A hinged plate feels the surface of a meat cone, and its shaft enters a closed arm. This part sits on that shaft, takes the return spring's push and ends the swing. All sizes are from the shaft's axis. The shaft is 7.95 mm across, with 10 mm of it free between the arm's wall and a magnet. The spring stands upright 21 mm to the front, 6.4 mm inside, and presses down with 8 N at rest and 23 N after 35 degrees of swing. Two 3 mm pins in the wall, 14 mm from the axis, stop the swing at both ends. The lid of the arm is 34 mm above, and a hatch in its floor, under the shaft, lets a key in from below. The angle on the shaft must be adjustable at assembly. One goes in each of 150 machines a year.

Torque is small, at most 23 N x 21 mm = 0.48 N m, but the part must sit on its shaft without rocking. I cut the outline by laser from 8 mm stainless steel 304, which fits the 10 mm of free shaft and gives the bore a length equal to its 8 mm diameter. A laser-cut hole in this plate is tapered and off size by more than the 0.05 mm of play on the shaft, so the bore is cut to 6 mm, drilled to 7.8 mm and then reamed to 8 H7.

The hub is 18 mm across. An M4 set screw comes in from below, so the lever can be turned to its zero and then clamped.

The arm is 8 mm high and 26 mm long. Its flat flanks meet the stop pins directly: at 14 mm radius the pins clear the 9 mm hub radius by 3.5 mm, so they touch the flanks only.

At 21 mm an upright hole of 2.98 mm takes a pressed 3 mm dowel that keeps the spring in place. It leaves 2.5 mm of metal at each side.

CAD program (build123d, mm):

```python
"""Feeler lever."""

from build123d import *

X = Vector(1, 0, 0)
Z = Vector(0, 0, 1)
HIGH = (Align.CENTER, Align.CENTER, Align.MAX)
DOWEL_HOLE = 2.98
LEVER_HALF = 4
LEVER_T = 8
LEVER_SPRING = 21


def seat(x, y, z, up=Z, along=None):
    """A place whose z axis points along up."""
    return Location(Plane((x, y, z), x_dir=along, z_dir=up))


def holes(places, d, depth=14, start=0):
    """Round holes that begin start below each place."""
    with Locations(*[place * Pos(0, 0, -start) for place in places]):
        Cylinder(d / 2, depth, align=HIGH, mode=Mode.SUBTRACT)


def side_plane(x):
    return Plane.YZ.offset(x)


with BuildPart() as lever:
    with BuildSketch(side_plane(-LEVER_T / 2)):
        Circle(9)
        Rectangle(LEVER_SPRING + 5, 2 * LEVER_HALF, align=(Align.MAX, Align.CENTER))
    extrude(amount=LEVER_T)
    holes([seat(LEVER_T / 2, 0, 0, X)], 8)
    holes([seat(0, 0, -9, -Z)], 4, 9)
    holes([Pos(0, -LEVER_SPRING, LEVER_HALF)], DOWEL_HOLE, 2 * LEVER_HALF)

result = lever.part
```
